Background: a robot's small electronics sit in a box at the back of its base. They should lift out together with the lid.

Requirements
- Close an upward window of 94 × 300 mm, on a 1 mm gasket. The flat land round it allows a lid of up to 124 × 355 mm.
- Carry underneath: a circuit board, 84 × 140 mm, on four M3 standoffs at ±37, ±65 mm from its centre; and a 350 g battery, 70 × 38 mm, with two M4 screws 78 mm apart.
- Carry on top: a push-button unit whose 64 × 76 mm body hangs through the lid. Its flange is 90 × 84 mm, with M4 screws at ±39, ±34 mm.
- One M4 earth point underneath.
- Everything hung below must pass the window.
- Coolant spray, IP67; 800 a year.

The window's 94 mm width decides the layout: the three units only fit one behind another. Along the lid's 344 mm, the board is centred 72 mm one side of the middle. The button unit is 52 mm and the battery 122 mm to the other side. The earth point takes the gap between board and buttons.

The lid is 4 mm S235, laser-cut to 122 × 344 mm, with a 65 × 77 mm cut-out for the buttons. At that thickness the M3 and M4 threads are tapped directly into it, with 8 and 5.7 turns, so no nuts can fall into the box. But all eleven go right through, and left bare they would let coolant in, which IP67 forbids. So the standoffs and the button unit's screws go in with threadlocker, and the battery's with neutral silicone, which does its plastic ears no harm; a new battery needs fresh silicone. The earth screw gets silicone over its end, from above, once it is tight.

Fourteen M6 screws press the gasket, at most 64 mm apart. The upper rim is chamfered by 0.4 mm, then the lid is painted. The threads are masked, and so is a 10 mm circle round the earth hole underneath: paint there would cut the lid off from earth.

CAD program (FreeCAD, mm):

```python
"""Base cover."""

import FreeCAD as App
import Part
from FreeCAD import Vector

EDGE_BREAK = 0.4  # on the open edges of plates that are too large to tumble
CLEAR = {3: 3.4, 4: 4.5, 5: 5.5, 6: 6.6, 8: 9, 10: 11, 12: 13.5, 16: 18.5}


def grid(us, vs):
    return [(u, v) for u in us for v in vs]


def moved(points, by):
    return [(p[0] + by[0], p[1] + by[1]) for p in points]


PLATE_T = 4
BASE_COVER = (122, 344)
BASE_COVER_SCREWS = grid((-54, 54), range(-160, 161, 64)) + grid((0,), (-160, 160))
BOARD_AT = (0, 72)
BOARD_SCREWS = grid((-37, 37), (-65, 65))
BATTERY_AT = (0, -122)
BATTERY_SCREWS = [(-39, 0), (39, 0)]
BRAKE_UNIT, BRAKE_UNIT_AT, BRAKE_UNIT_SCREWS = (64, 76), (0, -52), grid((-39, 39), (-34, 34))


def slab(width, height, radius, start, end, at=(0, 0)):
    """A block between two heights, centred on a point, with rounded corners."""
    corner = Vector(at[0] - width / 2, at[1] - height / 2, start)
    box = Part.makeBox(width, height, end - start, corner)
    upright = [e for e in box.Edges if e.BoundBox.ZLength > (end - start) / 2]
    return box.makeFillet(radius, upright)


def pierce(shape, points, d, start, end):
    rods = [Part.makeCylinder(d / 2, end - start, Vector(u, v, start)) for u, v in points]
    return shape.cut(rods)


COVER_EARTH_AT = [(-20, -5)]  # a 10 mm circle round it, underneath, is masked from paint
# These threads are masked too. They go right through, and are sealed at assembly: standoffs and button unit with threadlocker,
# the battery's screws with neutral silicone, and the earth screw with silicone over its end
BASE_COVER_THREADS = {3: moved(BOARD_SCREWS, BOARD_AT), 4: moved(BATTERY_SCREWS, BATTERY_AT) + moved(BRAKE_UNIT_SCREWS, BRAKE_UNIT_AT) + COVER_EARTH_AT}


def base_cover_blank():
    cover = slab(*BASE_COVER, 8, 0, PLATE_T)
    cover = cover.cut(slab(BRAKE_UNIT[0] + 1, BRAKE_UNIT[1] + 1, 3, 0, PLATE_T, BRAKE_UNIT_AT))
    cover = pierce(cover, BASE_COVER_SCREWS, CLEAR[6], 0, PLATE_T)
    for size, points in BASE_COVER_THREADS.items():
        cover = pierce(cover, points, size, 0, PLATE_T)
    return cover


blank = base_cover_blank()

top = max(blank.Faces, key=lambda f: f.CenterOfMass.z)
plate = blank.makeChamfer(EDGE_BREAK, top.OuterWire.Edges)

result = plate
Part.show(result)
```
